Towards its tip the drone's left wing gets narrow and thin, and its 0.8 mm plastic skins need backing there. Design the filler for the outboard bay.

All sizes in mm from the panel's inboard end, on the flat underside; y is measured aft from the leading edge at that end. The bay lies between rib faces at x 315 and 624. Over that length the leading edge moves aft from y 29 to 58, and the trailing edge forward from y 302 to 280. The section is 10% thick throughout. A web closes the bay at y 222.

A carbon box spar, 15 × 15, runs straight through at y 108, from z 4 to 19. It must be tied to both skins. No cables or servo here.

The skins may span 35 at most; suction reaches about 530 Pa. Weight this far out slows the roll, so save it. Ten a year.

Rigid foam, routed as an open grid, gives the skins their shape for very little weight. It is machined from the underside and then from the top, which also handles the taper without a mould.

The outside is a straight loft between the two end sections, set in by the skin and 0.15 of glue. A strip 8 deep stays at the leading edge to back the seam of the skins.

The spar does not taper with the wing, so the grid is laid out from it. Its channel is 15.3 wide, open below and closed at z 19.15, so foam ties the spar to the upper skin; a rib 4 wide along its front face ties it to the lower one. Behind it three ribs, 4 wide, run parallel to the spar, with gaps of up to 28. Ahead of it a single rib halves the space: the gaps are about 27 at the inboard end and shrink to 13 outboard, so a second rib would only add weight.

All window corners have a 5.5 radius.

The model, in FreeCAD:

```python
"""Outer outer core left."""

import math
import FreeCAD as App
import Part
from FreeCAD import Vector

SPAN = 3000
BOOM_X = 605
CHORD = 325
SADDLE_HALF, TIP_LENGTH = 28, 240
SKIN = 0.8
RIB = 3
BOND = 0.15
SKIN_BOND = 0.15
NOSE_HEIGHT, CAMBER, FLAT_FROM, EDGE = 0.03, 0.21, 0.3, 1.2
LENGTH = SPAN / 2 - TIP_LENGTH - BOOM_X - SADDLE_HALF
NOSE, TAIL = (0, 58), (CHORD, 280)
HINGE = 240
SPAR_Y = 108
SPAR_Z = 4
SPAR_W = 15
OUTER_SPAR_H = 15
WEB_AHEAD = 18
CHANNEL_W = 12
CHANNEL_R = 5.5
NOSE_STRIP, STRINGER, WING_STRINGERS = 9, 4, (130, 162, 193)
WINDOW_H = 50


def wing_foil(u, chord, upper):
    """Height over the flat underside at the share u of the chord."""
    if upper:
        return chord * (1 - u) * (NOSE_HEIGHT + CAMBER * math.sqrt(u)) + EDGE * u
    return chord * NOSE_HEIGHT * max(0, 1 - math.sqrt(u / FLAT_FROM)) ** 3


def edges_at(x):
    """Leading and trailing edge of a panel at x."""
    return [a + (b - a) * x / LENGTH for a, b in (NOSE, TAIL)]


def flank(x, nose, tail, upper, end, inset):
    """The points of one curved side of an aerofoil, from its nose back."""
    chord, way = tail - nose, (1 if upper else -1)
    last = (end - nose) / chord if upper else FLAT_FROM

    def at(s):
        return Vector(x, nose + chord * s * s, wing_foil(s * s, chord, upper))

    points = [at(0) + Vector(0, inset, 0)]
    for k in range(1, 13):
        s = math.sqrt(last) * k / 12
        t = (at(s + 1e-7) - at(s)).normalize()
        points.append(at(s) + Vector(0, t.z * (k < 12), -t.y) * (way * inset))
    return points


def spline(points):
    curve = Part.BSplineCurve()
    curve.interpolate(Points=points, Parameters=[float(k) for k in range(len(points))])
    return curve.toShape()


def aerofoil(x, inset, end):
    nose, tail = edges_at(x)
    top = flank(x, nose, tail, True, end, inset)
    under = flank(x, nose, tail, False, end, inset)
    corner = Vector(x, end, inset)
    return Part.Wire([
        spline(top),
        Part.makeLine(top[-1], corner),
        Part.makeLine(corner, under[-1]),
        spline(under),
    ])


def rib_x(k):
    """Three ribs to a panel carry the hinge; foam cores fill the bays between them."""
    return (LENGTH - RIB) * k / 2


x0, x1 = rib_x(1) + RIB + BOND, rib_x(2) - BOND
core_back = HINGE - WEB_AHEAD - BOND


def core_windows():
    """The windows between a core's stringers."""
    def gaps(x):
        nose = edges_at(x)[0] + NOSE_STRIP - STRINGER / 2
        spar = SPAR_Y - (SPAR_W + STRINGER) / 2 - BOND
        aft = [SPAR_Y + (SPAR_W - STRINGER - 1) / 2, *WING_STRINGERS, core_back + CHANNEL_W]
        rows = [[nose, (nose + spar) / 2, spar], aft]
        return [(Vector(x, a + STRINGER / 2, 0), Vector(x, b - STRINGER / 2, 0))
                for row in rows for a, b in zip(row, row[1:])]

    windows = []
    for root, tip in zip(gaps(x0 + STRINGER), gaps(x1 - STRINGER)):
        outline = Part.makePolygon([root[1], root[0], tip[0], tip[1], root[1]])
        window = Part.Face(outline).extrude(Vector(0, 0, WINDOW_H))
        upright = [e for e in window.Edges if e.BoundBox.ZLength > WINDOW_H / 2]
        windows.append(window.makeFillet(CHANNEL_R, upright))
    return windows


def core():
    """A grid of rigid foam: it backs the skins' seam at the nose, ties them to the spars, and holds them every 30 mm against buckling"""
    part = Part.makeLoft([aerofoil(x, SKIN + SKIN_BOND, core_back) for x in (x0, x1)], True, True)
    for window in core_windows():
        part = part.cut(window)
    width = SPAR_W + 2 * BOND
    spar = Part.makeBox(x1 - x0 + 2 * CHANNEL_W, width, SPAR_Z + OUTER_SPAR_H + BOND,
                        Vector(x0 - CHANNEL_W, SPAR_Y - width / 2, 0))
    return part.cut(spar)


result = core()
Part.show(result)
```
